A robot reducer's motor turns a central gear of 59 teeth, module 1 and 20°, with roots at 58.8 mm and tips at 63 mm, and this gear, one on each of two opposite cranks at 49.5 mm centres, takes up the drive with 37 teeth. It sits on a soft involute spline of 10 teeth, module 1, 25° and profile shift +0.25, 11.9 mm over its tips, between circlips 4.5 mm apart, and one marked spline tooth shows the crank's throw. In a crash it passes 15.5 Nm, otherwise it runs in grease at up to 3,420 r/min; it may have 0.03 mm of backlash, must come off with a puller, and 8,000 are made a year.

Standard centres for 37 and 59 teeth are 48 mm, so the gear takes a profile shift of +0.5 towards the 49.5 mm asked for. Its tips are cut back to 39.6 mm, which leaves about 0.3 mm to the central gear's roots.

The crash puts 15.5 / 0.0191 = 0.81 kN on the teeth, or 180 N per mm of width. Carburised 16MnCr5 suits that. The blank is turned from bar, the hub broached and the teeth hobbed from it.

The hub is 0.03 mm tight on the spline's tips, which centres the gear, and a lead-in below, at 30° to the face, helps it on. A dot lines up with a spline space and a tooth. Because 37 + 59 is even, both gears go on the same way, dot to dot with their cranks. Of four 4 mm holes, two are countersunk for the puller.

CAD program (CadQuery, mm):

```python
"""Spur gear."""

import math
import cadquery as cq

MODULE = 1
GEAR_TEETH = 37
GEAR_SHIFT = 0.5
GEAR_PRESSURE = 20
GEAR_BACKLASH = 0.03  # and as much on the centre gear
SMALL_EDGE = 0.3
SPLINE_TEETH = 10  # involute spline, left out of the case, so that the gear's hard teeth can seat themselves on it
SPLINE_D = 11.9
SPLINE_PRESSURE = 25
SPLINE_SHIFT = 0.25
GEAR_D = MODULE * (GEAR_TEETH + 2 + 2 * GEAR_SHIFT) - 0.4  # tips shortened: 0.29 clear of the centre gear's roots, contact ratio 1.37
GEAR_W = 4.5
GEAR_BORE = 10
SPLINE_MAJOR = SPLINE_D - 0.03  # a press fit on the spline's ground tips centres the gear
GEAR_HOLE_CIRCLE = 20.5
GEAR_HOLE = 4
GEAR_HOLE_ANGLE = -13.5
GEAR_COUNTERSINK = 5.6  # two of the four holes, for the puller
GEAR_DOT = (1, 15)  # timing dot in line with a spline space and a tooth; it goes to the crank's dot: diameter, radius
SPLINE_LEAD = (12.2, 30)  # lead-in under the hub: diameter, angle to the face


def polar(radius, angle):
    return radius * math.cos(math.radians(angle)), radius * math.sin(math.radians(angle))


def ring_of(circle, count, start=0):
    return [polar(circle / 2, start + 360 * k / count) for k in range(count)]


GEAR_SPOTS = ring_of(GEAR_HOLE_CIRCLE, 4, GEAR_HOLE_ANGLE)


def turned(corners):
    """Half section, with corners (diameter, z), revolved about z."""
    return (
        cq.Workplane("XZ")
        .polyline([(d / 2, z) for d, z in corners])
        .close()
        .revolve(360, (0, 0, 0), (0, 1, 0))
    )


def dot(d):
    """Room of a timing dot: the point of a 90 degree drill, down from z = 0."""
    return turned([(0, 0), (d, 0), (0, -d / 2)])


def flank(teeth, pressure, shift, thinner, inner, outer, count=5):
    """An involute flank from diameter inner to outer, as (radius, angle from the tooth's middle)."""
    involute = lambda a: math.tan(a) - a
    alpha = math.radians(pressure)
    base = MODULE * teeth / 2 * math.cos(alpha)
    half = (math.pi / 2 + 2 * shift * math.tan(alpha) - thinner / MODULE) / teeth + involute(alpha)
    radii = [(inner + (outer - inner) * k / (count - 1)) / 2 for k in range(count)]
    return [(r, math.degrees(half - involute(math.acos(min(base / r, 1))))) for r in radii]


def root_diameter(teeth, shift):
    return MODULE * (teeth - 2.5 + 2 * shift)


def toothed(teeth, points):
    """Outline of a wheel whose first tooth points to +x."""
    pitch = 360 / teeth
    (root, root_half), (tip, tip_half) = points[0], points[-1]
    wheel = cq.Workplane("XY").moveTo(*polar(root, -root_half))
    for a in (k * pitch for k in range(teeth)):
        wheel = (
            wheel.spline([polar(r, a - half) for r, half in points[1:]], includeCurrent=True)
            .threePointArc(polar(tip, a), polar(tip, a + tip_half))
            .spline([polar(r, a + half) for r, half in points[-2::-1]], includeCurrent=True)
            .threePointArc(polar(root, a + pitch / 2), polar(root, a + pitch - root_half))
        )
    return wheel.close()


GEAR_FLANK = flank(GEAR_TEETH, GEAR_PRESSURE, GEAR_SHIFT, GEAR_BACKLASH, root_diameter(GEAR_TEETH, GEAR_SHIFT), GEAR_D, 6)
HUB_FLANK = flank(SPLINE_TEETH, SPLINE_PRESSURE, SPLINE_SHIFT, 0, GEAR_BORE, SPLINE_MAJOR)

lead_depth = (SPLINE_LEAD[0] - GEAR_BORE + 1) / 2 * math.tan(math.radians(SPLINE_LEAD[1]))
gear = (
    toothed(GEAR_TEETH, GEAR_FLANK)
    .extrude(GEAR_W)
    .cut(toothed(SPLINE_TEETH, HUB_FLANK).extrude(GEAR_W))
    .cut(turned([(0, 0), (SPLINE_LEAD[0], 0), (GEAR_BORE - 1, lead_depth), (0, lead_depth)]))
)
for face, inward in ((0, 1), (GEAR_W, -1)):
    gear = gear.cut(
        turned([
            (GEAR_D - 2 * SMALL_EDGE, face),
            (GEAR_D + 2 * SMALL_EDGE, face),
            (GEAR_D + 2 * SMALL_EDGE, face + 2 * inward * SMALL_EDGE),
        ])
    )
gear = (
    gear.cut(dot(GEAR_DOT[0]).translate((GEAR_DOT[1], 0, GEAR_W)))
    .faces(">Z")
    .workplane(origin=(0, 0, GEAR_W))
    .pushPoints(GEAR_SPOTS[0::2])
    .cskHole(GEAR_HOLE, GEAR_COUNTERSINK, 90)
    .pushPoints(GEAR_SPOTS[1::2])
    .hole(GEAR_HOLE)
)

result = gear
```
